This is the driven gear of the first reduction in a robot's forearm drive.

**Mates with**
- A pinion of module 1, 20°, 30 teeth, on an axis 51 mm away. Its 8 mm wide teeth lie 9 to 17 mm from our datum.
- A 10 mm shaft end, 16.5 mm long, with a 3 x 3 x 14 mm key sunk 1.8 mm and an M4 end screw with a 14 mm washer. Datum is the shaft's 15 mm shoulder.

**Room**
- A bearing retainer surrounds the shaft: 26 mm bore, 62 mm outside. Its screw heads reach 7.75 mm from the datum.
- The gear case is 78 mm across and ends 28 mm from the datum.

**Duty**
- 9.1 N m at peak, both directions, up to 2,000 rpm, in grease. 1,500 a year.

The axis distance fixes the tooth count: 2 x 51 - 30 = 72 teeth, 74 mm over the tips, which leaves 2 mm to the case.

At the peak the teeth carry 9.1 / 0.036 = 253 N on 8 mm of width. That is modest, but the load reverses constantly and wear would turn into backlash. So the gear is hobbed from 16MnCr5 and case-hardened, and the bore is ground afterwards to run true.

The toothed disc has to clear the retainer's screws. A hub 9 mm long carries it past them with 1.25 mm to spare, and at 16 mm across it passes through the retainer's bore. Over the keyway 1.6 mm of hub remains. The whole gear is 17 mm long, half a millimetre more than the shaft end, so that the end screw clamps the gear and not the shaft.

The part in FreeCAD (millimetres):

```python
"""J4 wheel."""

import math
import FreeCAD as App
import Part
from FreeCAD import Vector

KEY_W, KEY_SUNK = 3, 1.8  # DIN 6885 key for a 10 mm shaft
MODULE, TEETH, WIDTH = 1, 72, 8
HUB, BORE, LENGTH = 16, 10, 17
EDGE = 0.3
BACKLASH = 0.06  # in modules

Z = Vector(0, 0, 1)
tip_diameter = MODULE * (TEETH + 2)
keyway_top = BORE / 2 - KEY_SUNK + KEY_W + 0.2


def gear_blank():
    """The turned piece, with its outer corners chamfered."""
    hub, rim, bore = HUB / 2, tip_diameter / 2, BORE / 2
    shoulder = LENGTH - WIDTH
    points = [
        (hub - EDGE, 0),
        (hub, EDGE),
        (hub, shoulder),
        (rim - EDGE, shoulder),
        (rim, shoulder + EDGE),
        (rim, LENGTH - EDGE),
        (rim - EDGE, LENGTH),
        (bore + EDGE, LENGTH),
        (bore, LENGTH - EDGE),
        (bore, EDGE),
        (bore + EDGE, 0),
    ]
    half_section = Part.Face(Part.makePolygon([Vector(r, 0, z) for r, z in points + points[:1]]))
    # The seam lies in a tooth gap and in the keyway
    return half_section.rotated(Vector(), Z, 180 / TEETH).revolve(Vector(), Z, 360)


def toothed():
    """Involute teeth of 20 degrees, one of them on +x."""
    pitch, angle = MODULE * TEETH / 2, math.radians(20)
    base, root, tip = pitch * math.cos(angle), pitch - 1.25 * MODULE, pitch + 1.1 * MODULE

    def involute(a):
        return math.tan(a) - a

    def half(r):
        return (math.pi / 2 - BACKLASH) / TEETH + involute(angle) - involute(math.acos(base / r))

    def point(r, a):
        return Vector(r * math.cos(a), r * math.sin(a), 0)

    flanks = []
    for k in range(TEETH):
        middle = math.tau * k / TEETH
        flanks.append([point(r, middle - half(r)) for r in (root, pitch, tip)])
        flanks.append([point(r, middle + half(r)) for r in (tip, pitch, root)])

    edges = []
    for here, following in zip(flanks, flanks[1:] + flanks[:1]):
        edges.append(Part.Arc(*here).toShape())
        edges.append(Part.LineSegment(here[-1], following[0]).toShape())
    return Part.Face(Part.Wire(edges))


shoulder = Vector(0, 0, LENGTH - WIDTH)
teeth = toothed().translated(shoulder).extrude(Vector(0, 0, WIDTH))
gaps = Part.makeCylinder(tip_diameter / 2 + 2, WIDTH, shoulder).cut(teeth)
keyway = Part.makeBox(keyway_top, KEY_W, LENGTH, Vector(0, -KEY_W / 2, 0))

result = gear_blank().cut(gaps).cut(keyway)
Part.show(result)
```
